The suspension bridge of a paving clamp is a narrow welded beam. Near its pivot the two sides have nothing between them, and this part is to tie them there.
- The sides are 6 mm steel plates, 50 mm apart inside.
- A block 54 mm high, with an upright 40 mm bore, fills the gap up to a flat end face, which is the datum. The pivot axis lies 114 mm beyond it and 23 mm above the block's top.
- A sleeve of 25 mm diameter on that axis must stay free.
- The side plates' upper edges stand at least 4 mm above the block's top.
- The beam carries 7 kN and is pulled sideways when the load swings.
- The joint is permanent, and reached from above. 300 a year.

Tying two plates that are already upright needs only a flat piece between them. It is a rectangle of 5 mm S355, laser-cut to 81 x 50 mm.

The 50 mm fills the gap, so the piece also spaces the sides while they are welded. It starts against the block's end face, and its upper side is level with the block's top. The side plates then stand at least 4 mm higher, and that step takes a fillet weld along each edge, laid from above.

With the sides it forms an inverted channel, which resists sideways pull much better than two separate plates. It ends 33 mm before the pivot axis and lies below the sleeve, which stays free. It needs no holes or folds.

The model, in OpenSCAD:

```openscad
// Bridge top. The block's end face lies at x = 139 and the pivot axis at x = 253; z points up, from the middle of the plate's thickness, so the block's top is at z = 2.5.

$fn = 96;

ROTATOR_X = -98;
BRIDGE_W = 50;
SHAFT_SOCKET = 54;
SOCKET_PITCH = 56;
SOCKET_XS = [for (k = [0:2]) ROTATOR_X + k * SOCKET_PITCH];  // the middles of three blocks in a row, along the whole clamp's x; this model's x counts from the first one's middle, and the last one has the end face
JAW_T = 5;

start = SOCKET_XS[2] - ROTATOR_X + SHAFT_SOCKET / 2;

translate([start, -BRIDGE_W / 2, -JAW_T / 2])
    cube([220 - start, BRIDGE_W, JAW_T]);
```
